The fixed body of a compressed-air slide, 1,500 a year, is both an 8 bar cylinder and the frame of a table's guide. In x/z from left face and base, and y from the rear end, a 32 mm piston runs at 76.5/20 between an 8 mm long rear cap, 33 mm across for 6.2 mm and then tapered, and a 33 mm rod cap, y 123 to 143 with a 23 mm nose from y 117, behind a circlip, watched by 4 mm switches; the rear cover feeds rod-side air at 55.5/10 and takes M6 screws at 8.5/8.5, 95.5/8.5 and 60.8/34.7. The 60.5 mm table, centred on x 42.2, runs between 179 mm rails, a fixed L (back x 78.9, foot z 42.5) and an adjustable 8.5 mm square from 5.5/48.7; its stop block sweeps x 14.5 to 52 above z 20.2 and strikes a 14x16 post, from the left at z 31.7, y 94.5 or 44.5, with 2,500 N. M6 base screws lie along x 42.2, every 24 mm from y 29 to 173, with 9 mm centring sleeves. Two 4 mm dowels at 45/7.5 and 7/42 place the cover. Five M4 screws at x 61.5, every 36 mm from y 29, hold the L from above; four M3 at x 8.4, every 48 mm from y 25, hold the square from below. A yoke on the table's front end has a shelf under the table; with the table back, its two M6 screws go in through the base at x 23.7 and 44.7, y 161.

Nearly everything here runs the full length: bore, stop channel, both rail slots, air passage and switch slots. An extruded profile in 6063-T6 gives them all at once, and its die pays at 1,500 a year. The bore, rail seats and ends are then machined to size and the body is anodised.

The switch slots leave 1.65 mm of wall at the 33 mm cap seats: 0.8 × 16.5 / 1.65 = 8 MPa. A 15° cone leads the piston's seals from the rear seat into the bore. A 5 mm cross drilling at y 120 joins the passage to the rod side; its mouth and the passage's front end are reamed for pressed balls.

The square rail's slot is 0.3 mm deeper than the rail, and seven M4 threads in the left wall let screws push it across. The post's window has its 0.16 mm play behind the post, so the post always bears on the front wall.

The model, in CadQuery:

```python
"""Housing. The solid's y starts at its rear end; the y constants start COVER_L behind that, at the cover's rear face."""

import math
import cadquery as cq


class Thread:
    def __init__(self, d, pitch, drill, clear):
        self.d, self.pitch, self.drill, self.clear = d, pitch, drill, clear


M4 = Thread(4, 0.7, 3.3, 4.5)
M6 = Thread(6, 1, 5, 6.6)
RUN_OUT = 2  # pitches of drilled hole under a blind thread
POINT = 140  # of the drills
LEAD_IN = 0.3  # chamfer on holes and edges
STROKE = 80
COARSE_STEP = 50  # between the counter-stop's two seats
END_GAP = 2  # left between hard faces when a buffer touches; the rated blow squeezes the buffer by 1.3, its cushion
WIDTH = 104
HEIGHT = 60
TOP = 59.2  # of housing, cover and yoke
SHOULDERS = 84.4  # width of the upper part
MID = SHOULDERS / 2  # the table's centre line
LEDGE = 28.6
EDGE_R = 0.7
COVER_L = 48
HOUSING_L = 183
BORE_AT = (76.5, 20)
BORE = 32
BARREL_R = 24.5
SEAT_D, SEAT_BEVEL = 33, 0.5  # of both caps
REAR_SEAT_L, SEAL_LEAD = 6.2, 15  # the rear seat ends in a cone of this angle, which leads the piston's lips into the bore
SLOT_ANGLES = (36, 57)  # sensor slots, round the bore
SLOT_W, SLOT_NECK = 4.5, 3.8  # C-slot for 4 mm round proximity switches
SLOT_CENTRE_R, SLOT_SHOULDER_R = 20.4, 21.9
CLIP_GROOVE = 34.7
CLIP_SLOT = 1.3
CLIP_LEAD = 30  # chamfer on the groove's inner edge, for the rod cap's O-ring
TABLE_W = 60.5
TABLE_T = 12
WAIST = 52
UNDERSIDE = HEIGHT - TABLE_T
BALL_Z = 53.2
RACE_GAP = 2.2  # between table and rail
RAIL_X = WAIST / 2 + RACE_GAP  # a rail's face, from the centre line
RAIL_W = 8.5
RAIL_TOP = 57.2
RAIL_ROOM = 0.3  # over both rails, and behind the gib rail
ROOF = RAIL_TOP + RAIL_ROOM  # underside of the housing's lips
RAIL_HOLE_X = 5.6  # threads in a rail, from its face
RAIL_FLOOR = 42.5
FOOT_SCREW_X, FOOT_SCREW_YS = 61.5, [77 + 36 * i for i in range(5)]
FOOT_THREAD = 8.7
GIB_FLOOR = RAIL_TOP - RAIL_W
GIB_SCREW_X, GIB_SCREW_YS = MID - RAIL_X - RAIL_HOLE_X, [73 + 48 * i for i in range(4)]
GIB_BORE = (6.5, 31)
GIB_HOLE = 3.6
SIDE_GROOVE = (1.5, 1)  # radius and depth, in the housing
LIP_GAP, LIP_BEVEL = 0.35, 0.7  # beside the table
GRID = 24
ROW = [77 + GRID * i for i in range(7)]
ROW_PLAIN, ROW_TAPPED = ROW[2:5], ROW[:2] + ROW[5:]
CENTRING_D, CENTRING_DEPTH = 9, 2.6
MOUNT_BORE = (11, 7)  # counterbore in the channel's floor
FRONT_STOP_AT = (26, 31.7)
SLEEVE_L = 87
BUFFER_HEAD = 6
FRONT_SLEEVE_Y = -35
CHANNEL_R, CHANNEL_RIGHT, CHANNEL_CORNER = 12.5, 53.5, 3
CHANNEL_FLOOR = FRONT_STOP_AT[1] - CHANNEL_R
STOP_FACE_Y = FRONT_SLEEVE_Y + SLEEVE_L + BUFFER_HEAD + STROKE
POST = (14, 16, 3)  # the counter-stop's post: length along y, height, corner radius
POST_PLAY = 0.16
POST_FLAT = 2.5
LUG = (31, 20, 6)  # its flange: length, height, corner radius
LUG_T, LUG_OFFSET, LUG_SCREW, LUG_PLAY = 4, 5.5, 14, 0.4  # offset and screw from the post's middle
SEAT_YS = [STOP_FACE_Y - POST_FLAT + POST[0] / 2 - step for step in (0, COARSE_STEP)]
COVER_SCREWS = [(8.5, 8.5), (WIDTH - 8.5, 8.5), (60.8, 34.7)]
COVER_THREAD = 16
COVER_DOWELS = [(45, 7.5), (7, 42)]  # pressed in here; in the cover the first meets a round hole, the second a slot that points at it
DOWEL_D = 4
DOWEL_IN = 7
DOWEL_SPARE, DOWEL_TIGHT = 1, 0.02  # reamed depth under a dowel; the hole that it is pressed into is so much smaller
AIR_D = 5
PASSAGE_AT = (55.5, 10)  # along the housing, to the rod side
CROSS_PAST = 1.5  # a drilling ends so far from the axis of the hole that it meets
PLUG_BALL_SEAT = 5.95
PLUG_BALL_REAMED = 7
PISTON_L = 21
DISC_T = 3
REAR_CAP_L = 8
NOSE_L = 6
ROD_CAP_L = 26
BUSH_T = 1
PISTON_Y = COVER_L + REAR_CAP_L + END_GAP
ROD_Y = PISTON_Y + PISTON_L + DISC_T  # its shoulder
ROD_CAP_Y = ROD_Y + STROKE + END_GAP + BUSH_T
CROSS_HOLE_Y = ROD_CAP_Y + NOSE_L / 2
CLIP_Y = ROD_CAP_Y + ROD_CAP_L
SHELF_X = 34.2
SHELF = (35, 14, 1.5)  # width, thickness, corner radius
SHELF_Z = UNDERSIDE - SHELF[1]
SHELF_SCREWS = [(SHELF_X + dx, (ROW[-1] + ROW[-2]) / 2) for dx in (-10.5, 10.5)]
SHELF_ACCESS = 11


def polar(centre, radius, angle):
    return centre[0] + radius * math.cos(math.radians(angle)), centre[1] + radius * math.sin(math.radians(angle))


def rear(at, y=0):
    """A place at (x, z) whose own z points to the rear."""
    return cq.Location((at[0], y, at[1]), (1, 0, 0), 90)


def front(at, y=0):
    return cq.Location((at[0], y, at[1]), (1, 0, 0), -90)


def left(x, y, z):
    return cq.Location((x, y, z), (0, 1, 0), -90)


def right(x, y, z):
    return cq.Location((x, y, z), (0, 1, 0), 90)


def below(x, y, z):
    return cq.Location((x, y, z), (1, 0, 0), 180)


def above(x, y, z):
    return cq.Location((x, y, z))


def put(tool, *places):
    """Copies of a tool at these places."""
    return cq.Workplane("XY").newObject([tool.val().moved(place) for place in places])


def turned(outline):
    return cq.Workplane("XZ").polyline(outline).close().revolve(360, (0, 0, 0), (0, 1, 0))


def bore(*steps, mouth=LEAD_IN, point=None):
    """A hole down -z in steps of (diameter, depth), with a chamfered mouth; it ends flat or in the drill's point."""
    outline, z = [(0, 0), (steps[0][0] / 2 + mouth, 0)], -mouth
    for d, depth in steps:
        outline += [(d / 2, z), (d / 2, -depth)]
        z = -depth
    outline.append((0, z - (steps[-1][0] / 2 / math.tan(math.radians(point / 2)) if point else 0)))
    return turned(list(dict.fromkeys(outline)))


def tapped(thread, depth, mouth=LEAD_IN):
    """A blind thread, with the drilled hole under it."""
    return bore((thread.d, depth), (thread.drill, depth + RUN_OUT * thread.pitch), mouth=mouth, point=POINT)


def reamed(d, depth):
    """A blind reamed hole, with the drilled hole under it."""
    return bore((d, depth), (pilot(d), depth + 1), point=POINT)


def funnel(wide, narrow, angle):
    """A cone down -z that narrows from one diameter to another, at this angle to its axis."""
    depth = (wide - narrow) / 2 / math.tan(math.radians(angle))
    return turned([(0, 0), (wide / 2, 0), (narrow / 2, -depth), (0, -depth)])


def pilot(d):
    """The drill before a reamer."""
    return round(d - 0.2, 1)


def sensor_slot(angle):
    """A round-bottomed slot along the housing, open away from the bore."""
    x, z = polar(BORE_AT, SLOT_CENTRE_R, angle)
    outward = (math.cos(math.radians(angle)), 0, math.sin(math.radians(angle)))
    shoulder, half, neck = SLOT_SHOULDER_R - SLOT_CENTRE_R, SLOT_W / 2, SLOT_NECK / 2
    return (
        cq.Workplane(cq.Plane(origin=(x, 0, z), xDir=outward, normal=(0, -1, 0)))
        .moveTo(0, -half)
        .lineTo(shoulder, -half)
        .lineTo(shoulder, -neck)
        .lineTo(shoulder + SLOT_W, -neck)
        .lineTo(shoulder + SLOT_W, neck)
        .lineTo(shoulder, neck)
        .lineTo(shoulder, half)
        .lineTo(0, half)
        .threePointArc((-half, 0), (0, -half))
        .close()
        .extrude(-HOUSING_L)
    )


# Base, shoulders and the round barrel between them
barrel_x = BORE_AT[0] + math.sqrt(BARREL_R**2 - (LEDGE - BORE_AT[1]) ** 2)
barrel_z = BORE_AT[1] + math.sqrt(BARREL_R**2 - (SHOULDERS - BORE_AT[0]) ** 2)
housing = (
    cq.Workplane("XZ")
    .moveTo(0, 0)
    .lineTo(WIDTH, 0)
    .lineTo(WIDTH, LEDGE)
    .lineTo(barrel_x, LEDGE)
    .threePointArc(polar(BORE_AT, BARREL_R, 45), (SHOULDERS, barrel_z))
    .lineTo(SHOULDERS, TOP)
    .lineTo(0, TOP)
    .close()
    .extrude(-HOUSING_L)
    .edges("|Y")
    .fillet(EDGE_R)
)

# Channel for the stop block, and the opening for the table
channel_left, lip = FRONT_STOP_AT[0] - CHANNEL_R, TABLE_W / 2 + LIP_GAP
channel = (
    cq.Workplane("XZ")
    .moveTo(channel_left, TOP)
    .lineTo(channel_left, FRONT_STOP_AT[1])
    .tangentArcPoint((FRONT_STOP_AT[0], CHANNEL_FLOOR), relative=False)
    .lineTo(CHANNEL_RIGHT - CHANNEL_CORNER, CHANNEL_FLOOR)
    .tangentArcPoint((CHANNEL_RIGHT, CHANNEL_FLOOR + CHANNEL_CORNER), relative=False)
    .lineTo(CHANNEL_RIGHT, TOP)
    .close()
    .extrude(-HOUSING_L)
)
opening = (
    cq.Workplane("XZ")
    .polyline([
        (MID - lip, BALL_Z),
        (MID + lip, BALL_Z),
        (MID + lip, TOP - LIP_BEVEL),
        (MID + lip + LIP_BEVEL, TOP),
        (MID - lip - LIP_BEVEL, TOP),
        (MID - lip, TOP - LIP_BEVEL),
    ])
    .close()
    .extrude(-HOUSING_L)
)
housing = housing.cut(channel).cut(opening)

# Slots for the rails, and the grooves outside them
gib_reach, rail_reach = RAIL_X + RAIL_W + RAIL_ROOM, RAIL_X + RAIL_W
for x, floor, reach in ((MID - gib_reach, GIB_FLOOR, gib_reach), (MID, RAIL_FLOOR, rail_reach)):
    housing = housing.cut(
        cq.Workplane("XZ").moveTo(x, floor).rect(reach, ROOF - floor, centered=False).extrude(-HOUSING_L)
    )
housing = housing.edges(
    cq.selectors.NearestToPointSelector((channel_left, HOUSING_L / 2, GIB_FLOOR))
    + cq.selectors.NearestToPointSelector((CHANNEL_RIGHT, HOUSING_L / 2, RAIL_FLOOR))
).fillet(LEAD_IN)
groove_out = SIDE_GROOVE[0] - SIDE_GROOVE[1]
housing = housing.cut(
    cq.Workplane("XZ")
    .pushPoints([(-groove_out, BALL_Z), (SHOULDERS + groove_out, BALL_Z)])
    .circle(SIDE_GROOVE[0])
    .extrude(-HOUSING_L)
)

# Cylinder bore and sensor slots
housing = housing.cut(cq.Workplane("XZ").moveTo(*BORE_AT).circle(BORE / 2).extrude(-HOUSING_L))
for angle in SLOT_ANGLES:
    housing = housing.cut(sensor_slot(angle))
housing = housing.cut(cq.Workplane("XZ").moveTo(*PASSAGE_AT).circle(AIR_D / 2).extrude(-HOUSING_L))

# Rear end: cap seat, cover screws, dowels
housing = (
    housing.cut(put(bore((SEAT_D, REAR_SEAT_L), mouth=SEAT_BEVEL), rear(BORE_AT)))
    .cut(put(funnel(SEAT_D, BORE, SEAL_LEAD), rear(BORE_AT, REAR_SEAT_L)))
    .cut(put(tapped(M6, COVER_THREAD), *[rear(at) for at in COVER_SCREWS]))
    .cut(put(reamed(DOWEL_D - DOWEL_TIGHT, DOWEL_IN + DOWEL_SPARE), *[rear(at) for at in COVER_DOWELS]))
)

# Front end: seat of the rod cap, circlip groove, seat of the passage's ball
rod_cap_seat = bore((SEAT_D, COVER_L + HOUSING_L - ROD_CAP_Y - NOSE_L), mouth=SEAT_BEVEL)
clip_groove = cq.Workplane("XY").circle(CLIP_GROOVE / 2).extrude(CLIP_SLOT)
housing = (
    housing.cut(put(rod_cap_seat, front(BORE_AT, HOUSING_L)))
    .cut(put(clip_groove, front(BORE_AT, CLIP_Y - COVER_L)))
    .cut(put(funnel(SEAT_D + 2 * SEAT_BEVEL, SEAT_D, CLIP_LEAD), front(BORE_AT, CLIP_Y - COVER_L)))
    .cut(put(reamed(PLUG_BALL_SEAT, PLUG_BALL_REAMED), front(PASSAGE_AT, HOUSING_L)))
)

# Cross drilling from the right side, through the bore into the passage
cross = right(WIDTH, CROSS_HOLE_Y - COVER_L, PASSAGE_AT[1])
housing = housing.cut(put(bore((AIR_D, WIDTH - PASSAGE_AT[0] - CROSS_PAST), point=POINT), cross)).cut(
    put(reamed(PLUG_BALL_SEAT, PLUG_BALL_REAMED), cross)
)

# Mounting holes
for d, row in ((M6.clear, ROW_PLAIN), (M6.d, ROW_TAPPED)):
    housing = housing.cut(
        put(bore((CENTRING_D, CENTRING_DEPTH), (d, CHANNEL_FLOOR)), *[below(MID, y - COVER_L, 0) for y in row])
    )
housing = housing.cut(put(bore(MOUNT_BORE, mouth=0), *[above(MID, y - COVER_L, CHANNEL_FLOOR) for y in ROW_PLAIN]))

# Screws of both rails, and the way to the yoke's shelf
housing = (
    housing.cut(put(tapped(M4, FOOT_THREAD), *[above(FOOT_SCREW_X, y - COVER_L, RAIL_FLOOR) for y in FOOT_SCREW_YS]))
    .cut(put(bore(GIB_BORE, (GIB_HOLE, BALL_Z)), *[below(GIB_SCREW_X, y - COVER_L, 0) for y in GIB_SCREW_YS]))
    .cut(put(bore((M4.d, GIB_SCREW_X), mouth=0), *[left(0, y - COVER_L, BALL_Z) for y in ROW]))
    .cut(put(bore((SHELF_ACCESS, SHELF_Z)), *[below(x, y - COVER_L, 0) for x, y in SHELF_SCREWS]))
)

# Two seats for the counter-stop in the left wall
seats = [(y - COVER_L, FRONT_STOP_AT[1]) for y in SEAT_YS]
lugs = (
    cq.Workplane("YZ")
    .pushPoints([(y + LUG_OFFSET, z) for y, z in seats])
    .rect(LUG[0] + LUG_PLAY, LUG[1] + LUG_PLAY)
    .extrude(LUG_T)
    .edges("|X")
    .fillet(LUG[2] + LUG_PLAY / 2)
)
posts = (
    cq.Workplane("YZ")
    .pushPoints([(y - POST_PLAY / 2, z) for y, z in seats])
    .rect(POST[0] + POST_PLAY, POST[1] + POST_PLAY)
    .extrude(FRONT_STOP_AT[0])
    .edges("|X")
    .fillet(POST[2])
)
housing = (
    housing.cut(lugs)
    .cut(posts)
    .cut(put(bore((M4.d, FRONT_STOP_AT[0])), *[left(LUG_T, y + LUG_SCREW, z) for y, z in seats]))
)

result = housing
```
